In a belt drive, each idler runs on two 685 ball bearings (bore 5 mm, inner ring 6.9 mm across, 10 mm long together) on a fixed 5 mm pin, and a spacer at each end must keep the pair in the middle between two fixed faces 16.5 mm apart. The idler turns at up to 2,300 rpm with the outer rings, and at one end its shoulder, bored 9.5 mm, reaches 1.5 mm past the bearings; the bearings need about 0.1 mm of end float in all, and the only axial load is the belt's slight sideways drift. Service is indoors with light oil mist, and 1,200 spacers are needed a year.

The spacer must touch the inner ring and nothing that turns. An outside diameter of 6.8 mm stays just within the 6.9 mm inner ring and leaves 1.35 mm all round inside the idler's shoulder. The bore is 5.1 mm, so it slides over the 5 mm pin by hand and leaves a wall of 0.85 mm.

Length is the size that counts: (16.5 - 10 - 0.1) / 2 = 3.2 mm. Both faces are therefore turned, the second in its own chucking to bring the length in.

Brass C360 suits this. It cuts cleanly from bar and doesn't rust, so it needs no coating that would eat into the 0.1 mm of float. The axial load is too small to call for steel. The two ends are alike, so the spacer can't be fitted the wrong way round.

CAD program (CadQuery, mm):

```python
"""Idler spacer."""

import cadquery as cq

SPACER_D, SPACER_BORE, SPACER_L = 6.8, 5.1, 3.2  # two of them leave the bearings 0.1 of end float

result = cq.Workplane("XY").circle(SPACER_D / 2).circle(SPACER_BORE / 2).extrude(SPACER_L)
```
